Hydrogen, methane, oxygen and nitrogen are metered in an extracted box 575 wide, 600 high and 252 deep. Design its back, two side walls and door rim; top and bottom are separate 1.5 mm pieces welded on. Each has an open cable grommet of 34 mm bore at x = 0, z = −150; round the cables and hoses the two leave about 1650 mm² free.

Origin: middle of the open face; x toward the machine's front, y up, z out of the opening.

- Back: carries 9 kg of gas parts on M4 screws. Flow controllers at x = ±45 and ±135, each fixed at (−9, −24.5) and (9, 44.5) from its own x; manifold at (±90, 213); two monitors at x = −245 and −205, y = 130 and 225. One monitor senses room pressure at (−225, 130).
- Rear wall: four 14.3 mm gas connectors at y = −230, z = −186, −156, −126 and −96; a 96 mm bore duct at y = 190, z = −151.
- Door: seals on an 8 mm foam strip; its M12 switch sits at (255.5, 150).

Extraction is 50 m³/h and must sweep all the gas parts. Twelve a year.

One sheet can form back, sides and rim, which leaves seams only at top and bottom. I fold it from 1.5 mm DC01, 597 high, so that the two end pieces bring it to 600. Powder coating follows welding.

At the opening both sides turn inward by 42 mm. That rim stiffens the mouth, carries the foam and has room for the door switch in a 12.3 mm hole.

The duct leaves high in the rear wall, so the air should enter low at the opposite side. Four slots of 60 x 6 in the front wall, round y = −230, do that: the air crosses the box diagonally and upward, the way hydrogen goes. With the box drawn down by 30 Pa, air enters them at about 7 m/s, so gas does not drift out. As the jets contract to about 0.6 of the opening, the slots' 1410 mm² then pass 22 m³/h and the cable grommets another 25, together 47; the full 50 m³/h takes about 34 Pa. The grommets must therefore stay open: with both plugged, it would take about 160 Pa.

The back has fourteen 4.5 mm holes for the M4 screws and one of 6 mm for the pressure reference. The connectors get 14.5 mm holes.

CAD program (CadQuery, mm):

```python
"""Gas box shell."""

import cadquery as cq


def grid(xs, ys):
    return [(x, y) for x in xs for y in ys]


def on(points, feet):
    return [(x + dx, y + dy) for x, y in points for dx, dy in feet]


CLEAR = {3: 3.4, 4: 4.5, 5: 5.5, 6: 6.6, 8: 9}
SHEET = 1.5
SWITCH_D = 12
GAS_W = 575
GAS_H = 600
GAS_D = 252
GAS_RIM = 42
GAS_PANEL = cq.Workplane("XY", origin=(0, 0, -GAS_D))
STICKS = grid((-135, -45, 45, 135), [10])
MFC_L = 124
GAS_VALVE_L = 71
CHECK_VALVE_L = 60
MFC_FEET = [(-9, -34.5), (9, 34.5)]
FACE_SEAL_L = 12
CONNECTOR_L = 27
GAS_MANIFOLD = (0, STICKS[0][1] + MFC_L / 2 + GAS_VALVE_L + CHECK_VALVE_L - 3 * FACE_SEAL_L + CONNECTOR_L)
GAS_MANIFOLD_SCREWS = grid((-90, 90), [19])
GAS_MONITORS, GAS_MONITOR_SCREWS, REFERENCE_D = grid([-225], (130, 225)), grid((-20, 20), [0]), 6
GAS_DOOR_SEAT = (GAS_W / 2 - 32, 150)  # in the rim
GAS_WALL = cq.Workplane("YZ", origin=(-GAS_W / 2, 0, -GAS_D / 2 - 25))
GAS_INLETS = grid([-230], (-35, -5, 25, 55))
DUCT_AT = (190, 0)
DUCT_D = 100
DUCT_WALL = 2
AIR_INLET = (-230, 0)  # low in the front wall, so that the air sweeps all four lines on its way to the duct


def gas_panel_screws():
    return [
        *on(STICKS, MFC_FEET),
        *on([GAS_MANIFOLD], GAS_MANIFOLD_SCREWS),
        *on(GAS_MONITORS, GAS_MONITOR_SCREWS),
    ]


length = GAS_H - 2 * SHEET
lip = GAS_W / 2 - GAS_RIM
middle = cq.Workplane("XY", origin=(0, 0, -GAS_D / 2))

# bends of one thickness inside
inside = middle.box(GAS_W - 2 * SHEET, length, GAS_D - 2 * SHEET).edges("|Y").fillet(SHEET)
opening = cq.Workplane("XY").box(2 * lip, length, 4 * SHEET)
piece = (
    middle.box(GAS_W, length, GAS_D)
    .edges("|Y")
    .fillet(2 * SHEET)
    .cut(inside)
    .cut(opening)
)

piece = (
    piece.copyWorkplane(GAS_PANEL)
    .pushPoints(gas_panel_screws())
    .circle(CLEAR[4] / 2)
    .cutBlind(SHEET)
)
piece = piece.copyWorkplane(GAS_WALL).pushPoints(GAS_INLETS).circle(14.5 / 2).cutBlind(SHEET)
piece = (
    piece.copyWorkplane(GAS_WALL)
    .pushPoints([DUCT_AT])
    .circle(DUCT_D / 2 - DUCT_WALL)
    .cutBlind(SHEET)
)

vents = (
    cq.Workplane("YZ", origin=(GAS_W / 2, 0, -GAS_D / 2))
    .center(*AIR_INLET)
    .rarray(14, 70, 2, 2)
    .slot2D(60, 6, 90)
    .extrude(-SHEET)
)
piece = piece.cut(vents)

# the exhaust switch's reference port
piece = (
    piece.copyWorkplane(GAS_PANEL)
    .pushPoints(GAS_MONITORS[:1])
    .circle(REFERENCE_D / 2)
    .cutBlind(SHEET)
)
piece = (
    piece.copyWorkplane(cq.Workplane("XY"))
    .pushPoints([GAS_DOOR_SEAT])
    .circle((SWITCH_D + 0.3) / 2)
    .cutBlind(-SHEET)
)

result = piece
```
